The plate hangs a servo below a ball screw and carries the belt's cover. Datum: the bearing block's face, x outward; y and z from the screw axis.

- Block, 82 high, underside at z −37: M6 threads at y ±31, z ±27; a 6 mm dowel, 6 proud, at y 20, z 35; a 39.96 spigot, 3 proud, on the axis.
- Servo: axis at z −110, adjustable 3 up and 1 down; flange face at x −6, body on the block's side. 80 square, 2.05 kg, spigot 70 x 3, four 6.5 holes on a 90 circle. Its 54 mm pulley is already fitted. Screws are reached only from the servo's side.
- Belt: centred at x 21.5, 15 wide, pulling up to 300 N.
- Cover, on the outer side: 80 wide, z 45 to −150, walls 2.5; M4 threads at y ±33.5, z −46 and −60.
- 300 a year.

The servo has to slide while its screws are slack, and nuts on the belt side should not need holding. So each slotted hole has a pocket for an M6 square nut. The nut goes in at the top and drops behind two 1 mm lips, which keep it there.

The pockets are 6.2 deep. In a 7 mm plate that would leave 0.8 mm under the nut, so the part behind the motor is 13 thick and leaves 6.8. Above it, 7 mm is enough: belt and motor weight bend it with 300 × 18 + 20 × 60 = 6,600 N mm, and at the tops of the upper nut pockets, where a section of about 57 x 7 is left, that gives 14 MPa.

The spigot recess is a 70.2 wide slot that guides the motor straight. A 58 mm slot inside it passes the fitted pulley. A 40 mm bore and the dowel locate the plate on the block, and a 1 mm raised pad locates the cover.

It is milled on both faces from 6061-T6 plate and anodised.

The model, in FreeCAD:

```python
"""Motor plate.

x = 0 lies on the block's face, as in the brief, but x runs toward the servo. Heights count from the block's underside, 37 below the screw axis.
"""

from math import sqrt
import FreeCAD as App
import Part
from FreeCAD import Vector

SCREW_Z, BELT_CENTRES = 37, 110  # screw height
MOTOR_Z = SCREW_Z - BELT_CENTRES
MOTOR_SQUARE = 80
UNDERSIDE = MOTOR_SQUARE / 2 - MOTOR_Z  # above the foot of the belt case
LEAD_IN = 0.5
SIDES = (-1, 1)
AFT = Vector(-1, 0, 0)
CLEARANCE = {3: 3.4, 4: 4.5, 5: 5.5, 6: 6.6, 8: 9}
DOWEL_D = 6
DOWEL_SLIP = 6.03
BLOCK_Z = 82
BEARING_D = 40
PLATE_T, PLATE_STEP, PLATE_PAD = 7, 6, 1
PLATE_BOLTS = [(s * 31, SCREW_Z + e * 27) for s in SIDES for e in SIDES]
PLATE_DOWEL, PLATE_DOWEL_DEPTH = (20, 72), 6.5  # a step keeps the dowel out of the belt
MOTOR_PCD = 90
MOTOR_BOLTS = [(s * MOTOR_PCD / sqrt(8), e * MOTOR_PCD / sqrt(8)) for s in SIDES for e in SIDES]
TENSION_TRAVEL, TENSION_Z = 4, MOTOR_Z + 1  # the motor slides 3 up and 1 down
PILOT_SLOT, PILOT_DEPTH, PULLEY_WAY = 70.2, 3.5, 58
NUT_POCKET, NUT_POCKET_DEPTH, NUT_RELIEF_D = 10.4, 6.2, 3.4
NUT_POCKET_Z, NUT_LIP_T, NUT_LIP_L = (-7.2, 13.4), 1, 3  # a nut goes in at the top, and drops behind two lips onto its screw's line
COVER_WALL = 2.5
COVER_R = 7
COVER_SCREWS = [(s * 33.5, z) for s in SIDES for z in (-9, -23)]


def on_face(x, pattern):
    """A pattern of (y, z) on the face at x."""
    return [Vector(x, y, z) for y, z in pattern]


def block(x, y, z):
    """A box between three pairs of limits."""
    return Part.makeBox(x[1] - x[0], y[1] - y[0], z[1] - z[0], Vector(x[0], y[0], z[0]))


def rod(points, d, length):
    """Cylinders that start at points and run aft."""
    return [Part.makeCylinder(d / 2, length, p, AFT) for p in points]


def hole(points, d, depth, lead_in=0):
    """Cutters for holes that start at points and run aft."""
    cutters = rod(points, d, depth)
    if lead_in:
        cutters += [Part.makeCone(d / 2 + lead_in, d / 2, lead_in, p, AFT) for p in points]
    return cutters


def tension_slot(y, z, d, depth):
    """A cutter as wide as d that follows the motor's travel, from the face of the step."""
    x, r = PLATE_STEP, d / 2
    low, high = z - TENSION_TRAVEL / 2, z + TENSION_TRAVEL / 2
    wire = Part.Wire([
        Part.LineSegment(Vector(x, y + r, low), Vector(x, y + r, high)).toShape(),
        Part.Arc(Vector(x, y + r, high), Vector(x, y, high + r), Vector(x, y - r, high)).toShape(),
        Part.LineSegment(Vector(x, y - r, high), Vector(x, y - r, low)).toShape(),
        Part.Arc(Vector(x, y - r, low), Vector(x, y, low - r), Vector(x, y + r, low)).toShape(),
    ])
    return Part.Face(wire).extrude(AFT * depth)


def cover_pad():
    """The raised pad that locates the belt cover, with 0.15 of play at the sides and the top."""
    y = MOTOR_SQUARE / 2 - COVER_WALL - 0.15
    pad = block((-PLATE_T - PLATE_PAD, -PLATE_T), (-y, y), (0, BLOCK_Z - COVER_WALL - 0.15))
    return pad.makeFillet(COVER_R, [e for e in pad.Edges if abs(e.Length - PLATE_PAD) < 1e-6])


def nut_reliefs(y, z):
    """Centres of the corner reliefs of the square nut's pocket at y, z."""
    return [(y + s * (NUT_POCKET / 2 - 1.1), z + end - e * 1.1) for s in SIDES for e, end in zip(SIDES, NUT_POCKET_Z)]


def nut_pocket(y, z):
    """A cutter for the square nut's pocket at y, z, without the lips."""
    floor = -PLATE_T + NUT_POCKET_DEPTH
    width = (y - NUT_POCKET / 2, y + NUT_POCKET / 2)
    pocket = block((-PLATE_T, floor), width, (z + NUT_POCKET_Z[0], z + NUT_POCKET_Z[1]))
    reliefs = rod(on_face(floor, nut_reliefs(y, z)), NUT_RELIEF_D, NUT_POCKET_DEPTH)
    lips = block((-PLATE_T, -PLATE_T + NUT_LIP_T), width, (z - NUT_LIP_L / 2, z + NUT_LIP_L / 2))
    return pocket.multiFuse(reliefs).removeSplitter().cut(lips)


half = MOTOR_SQUARE / 2
slots = [(y, TENSION_Z + z) for y, z in MOTOR_BOLTS]

plate = block((-PLATE_T, 0), (-half, half), (-UNDERSIDE, BLOCK_Z))
step = block((0, PLATE_STEP), (-half, half), (-UNDERSIDE, MOTOR_Z + half))
plate = plate.multiFuse([step, cover_pad()]).removeSplitter()

cutters = hole([Vector(0, 0, SCREW_Z)], BEARING_D, PLATE_T + PLATE_PAD, LEAD_IN)
cutters += hole(on_face(0, PLATE_BOLTS), CLEARANCE[6], PLATE_T + PLATE_PAD)
cutters += hole(on_face(0, COVER_SCREWS), CLEARANCE[4], PLATE_T)
cutters += hole(on_face(0, [PLATE_DOWEL]), DOWEL_SLIP, PLATE_DOWEL_DEPTH, 0.3)
cutters += hole(on_face(0, [PLATE_DOWEL]), DOWEL_D - 0.2, PLATE_T + PLATE_PAD)
cutters.append(tension_slot(0, TENSION_Z, PILOT_SLOT, PILOT_DEPTH))
cutters += [nut_pocket(y, z) for y, z in slots]
cutters.append(tension_slot(0, TENSION_Z, PULLEY_WAY, PLATE_STEP + PLATE_T))
cutters += [tension_slot(y, z, CLEARANCE[6], PLATE_STEP + PLATE_T) for y, z in slots]
for cutter in cutters:
    plate = plate.cut(cutter)

result = plate.removeSplitter()
Part.show(result)
```
